Here is the axle that carries the turning ring of a massage head. Measured from its rear end:
- 0 to 6 mm: bearing, 3 mm bore.
- 8.05 to 13.65 mm: crown gear with a kit cross hole (4.8 mm, ribs 1.8 mm), pushed on from the rear; an E-clip for a 3.2 mm groove holds it.
- 26.2 to 34.2 mm: bearing, 4.9 mm bore.
- 35.2 to 43.1 mm: a beam with a 4.9 mm hole, and a counterbore 6.2 × 0.8 mm in its front. The axle must keep this beam from moving forward.
- 59.15 to 67.15 mm: wheel with the same cross hole, except that its rear 1.5 mm is a round seat, 5 mm across, for the axle's round shank.

The wheel brings 0.2 N m of torque and up to 810 N mm of bending, at up to 45 rpm. The bearings are nylon, greased. Make five a year.

Bending decides the material. 810 N mm on a round 4.8 mm section is about 75 MPa, and up to 115 MPa where the cross begins in the wheel. Plastic kit axles would yield, so this is C45 steel, blackened.

It stays round between crown gear and wheel, for strength and for a smooth journal in the front bearing. Four flutes at each end leave the kit's cross. The rear end is turned down to 2.9 mm over 6.4 mm, so the crown gear passes over it, and the clip groove follows 1 mm further on.

A collar, 6 mm across and 0.7 mm thick, lies in the beam's counterbore and holds the beam back. Its diameter sets the bar size. Both journals are turned in one chucking, on a centre, so they share one axis.

CAD program (CadQuery, mm):

```python
"""Main axle. Steel, round from the crown gear to the wheel: 810 N mm bend it with 75 MPa. Its collar lies in the cross beam's counterbore."""

import cadquery as cq

GRID = 8
BEAM_T = 7.9
CBORE_DEPTH = 0.8
AXLE_D = 4.8
AXLE_RIB = 1.8
AXLE_END_R = 1
FLUTE_W, FLUTE_R = 3, 0.5  # four milled flutes leave the cross on a metal shaft
END_PLAY = 0.3
LEAD_IN = 0.3
COLLAR_D, COLLAR_T = 6, 0.7
WHEEL_W = GRID
HUB_SEAT = 1.5  # the round shank of the main axle runs so far into the hub
MODULE = 1
PINION_TEETH = 12
BEVEL_BACK = 2.8  # from the pitch circle to the back face
BEVEL_HUB_L = 5.6
MESH_EASE = END_PLAY / 2  # each bevel gear stands so far back, so that the teeth stay free at either end of their play
JOURNAL_D, JOURNAL_L = 2.9, 6.4  # rear end of the main axle, over which the crown gear goes on
THRUST_WASHER = 10, 5.3, 1  # nylon washer M5: outside, bore, thickness
CLIP_T = 0.6
GROOVE_D, GROOVE_W = 3.2, 0.65  # to DIN 6799
FRAME_FRONT = 14.5
FRAME_NOSE = 2.7
CROWN_ROOM_BACK = 11
CAP_BEARING_L = 6
WHEEL_Z = GRID / 2
LINK_Z = -2 * GRID
WASHER_Z = LINK_Z - BEAM_T / 2 - THRUST_WASHER[2]
SHAFT_Z = WASHER_Z - FRAME_NOSE - FRAME_FRONT
CROWN_BACK = PINION_TEETH * MODULE / 2 + BEVEL_BACK + MESH_EASE
MAIN_END_Z = SHAFT_Z - CROWN_ROOM_BACK - CAP_BEARING_L
MAIN_AXLE_L = WHEEL_Z + WHEEL_W - MAIN_END_Z
MAIN_CLIP_Z = SHAFT_Z - CROWN_BACK - CLIP_T
MAIN_COLLAR_AT = LINK_Z + BEAM_T / 2 - CBORE_DEPTH - MAIN_END_Z
MAIN_ROUND = SHAFT_Z - CROWN_BACK + BEVEL_HUB_L - MAIN_END_Z, WHEEL_Z + HUB_SEAT - MAIN_END_Z


def round_bar(length):
    """A bar of the axle's diameter along x from the origin, with rounded ends."""
    return cq.Workplane("YZ").circle(AXLE_D / 2).extrude(length).edges("%CIRCLE").fillet(AXLE_END_R)


def flutes(start, end):
    """Cutter for the four flutes that leave the kit's cross on a round shaft along x. They run out beyond start and end."""
    return (
        cq.Workplane("XY", origin=(0, 0, AXLE_RIB / 2))
        .pushPoints([((start + end) / 2, side * (AXLE_RIB + FLUTE_W) / 2) for side in (1, -1)])
        .slot2D(end - start + FLUTE_W, FLUTE_W)
        .extrude(AXLE_D)
        .edges("<Z")
        .fillet(FLUTE_R)
        .mirror("XY", union=True)
    )


def band(start, length, d, bore=0):
    """A disc or ring round x: a collar to add, or a groove to cut."""
    ring = cq.Workplane("YZ", origin=(start, 0, 0)).circle(d / 2)
    if bore:
        ring = ring.circle(bore / 2)
    return ring.extrude(length)


def groove_at(clip_at):
    """Where the groove begins for a clip that begins at clip_at."""
    return clip_at + (CLIP_T - GROOVE_W) / 2


def clip_groove(clip_at):
    return band(groove_at(clip_at), GROOVE_W, COLLAR_D, GROOVE_D)


result = (
    round_bar(MAIN_AXLE_L)
    .cut(band(0, JOURNAL_L, COLLAR_D, JOURNAL_D))
    .edges("%CIRCLE")
    .edges(cq.selectors.RadiusNthSelector(-1))
    .edges("<X")
    .chamfer(LEAD_IN)
    .union(band(MAIN_COLLAR_AT, COLLAR_T, COLLAR_D))
    .cut(clip_groove(MAIN_CLIP_Z - MAIN_END_Z))
    .cut(flutes(0, MAIN_ROUND[0]))
    .cut(flutes(MAIN_ROUND[1], MAIN_AXLE_L))
)
```
